Background: a tubular steel column carries a heavy round disc, from which a manipulator's three legs are hung. The part asked for joins the two.
- Below: the tube, 70 mm outside and 50 mm inside, cut square. The joint is permanent.
- Above: the disc, 35 mm thick, with a 66 mm centre bore. Its eight M6 screws lie on an 88 mm circle, the first at 15 degrees, and reach 12 mm below the disc. The disc must come off again and return to the same centre.
- The disc's underside lies 45 mm above the tube's end.
- Load: about 120 N m of tilting moment, besides the weight.
- Indoors, dry. One piece a year.

One side is welded and the other must locate, so the piece keeps them apart. It is turned from S355, which welds well to the tube. A plug of 49.5 mm diameter and 12 mm length centres it in the tube. Above it, a 70 mm neck matches the tube's outside, with a 4 mm bevel at its lower end for the seam. The neck is 30 mm long, which keeps the weld's heat away from the seat.

The disc rests on a flange 110 mm across and 15 mm thick. Its eight M6 threads go right through and pass clear of the neck. At 120 N m the most loaded screw sees about 2 x 120 / (8 x 0.044) = 680 N, little for an M6. A spigot 0.04 mm under 66 mm runs through the disc's full thickness and brings it back to centre. Spigot and flange face are turned in one chucking, so they are square to each other.

CAD program (build123d, mm):

```python
"""Column head."""

import math
from build123d import *

EDGE = 0.5  # lead-in chamfer
PILOT = 0.04
COLUMN_D = 70
HEAD_D, HEAD_T, HEAD_SPIGOT_D, HEAD_BOLT_R, HEAD_BOLT_START, HEAD_CENTRE_D = 110, 15, 66, 44, 15, 8
HEAD_NECK, HEAD_PLUG_D, HEAD_PLUG = 30, 49.5, 12
DISC_T = 35


def ring_of(radius, count, start=0):
    """Points on a bolt circle."""
    return [(radius * math.cos(a := math.radians(start + 360 * k / count)), radius * math.sin(a)) for k in range(count)]


def hole(d, depth, lead=0.0):
    """A hole down from each current place, with a chamfer at its mouth."""
    Cylinder(d / 2, depth, align=(Align.CENTER, Align.CENTER, Align.MAX), mode=Mode.SUBTRACT)
    if lead:
        Cone(d / 2, d / 2 + lead, lead, align=(Align.CENTER, Align.CENTER, Align.MAX), mode=Mode.SUBTRACT)


def outline(top, steps, inside=False, edge=EDGE):
    """One side of a turned piece as (radius, z) points from its top down. Steps are (diameter, length) or (diameter, length, chamfer); outer corners are chamfered."""
    way, points, z = -1 if inside else 1, [], top
    for k, (d, length, *own) in enumerate(steps):
        r, c = d / 2, own[0] if own else edge
        above, below = (min(c, max(way * (d - steps[n][0]) / 2, 0)) if 0 <= n < len(steps) else c for n in (k - 1, k + 1))
        points += [(r - way * above, z), (r, z - above), (r, z - length + below), (r - way * below, z - length)]
        z -= length
    return [p for k, p in enumerate(points) if k == 0 or math.dist(p, points[k - 1]) > 1e-6]


def turned(top, steps, bores=None, edge=EDGE, place=Location()):
    """Revolves the half section between the outside's steps and the bore's, about the z of place."""
    outer = outline(top, steps, edge=edge)
    inner = outline(top, bores, True, edge) if bores else [(0, top), (0, outer[-1][1])]
    with BuildSketch(Plane.XZ) as half:
        Polygon(*reversed(outer), *inner, align=None)
    revolve(place * half.sketch, Axis.Z.located(place))


def centre_hole(d):
    """A 60 degree centre hole at each current place."""
    Cone(0, d / 2, d / 2 / math.tan(math.radians(30)), align=(Align.CENTER, Align.CENTER, Align.MAX), mode=Mode.SUBTRACT)


HEAD = dict(top=DISC_T, steps=[(HEAD_SPIGOT_D - PILOT, DISC_T), (HEAD_D, HEAD_T), (COLUMN_D, HEAD_NECK, 4), (HEAD_PLUG_D, HEAD_PLUG)], edge=1)  # the neck is bevelled for the weld

with BuildPart() as p:
    turned(**HEAD)
    with Locations((0, 0, DISC_T)):
        centre_hole(HEAD_CENTRE_D)
    with Locations(ring_of(HEAD_BOLT_R, 8, HEAD_BOLT_START)):
        hole(6, HEAD_T)

result = p.part
```
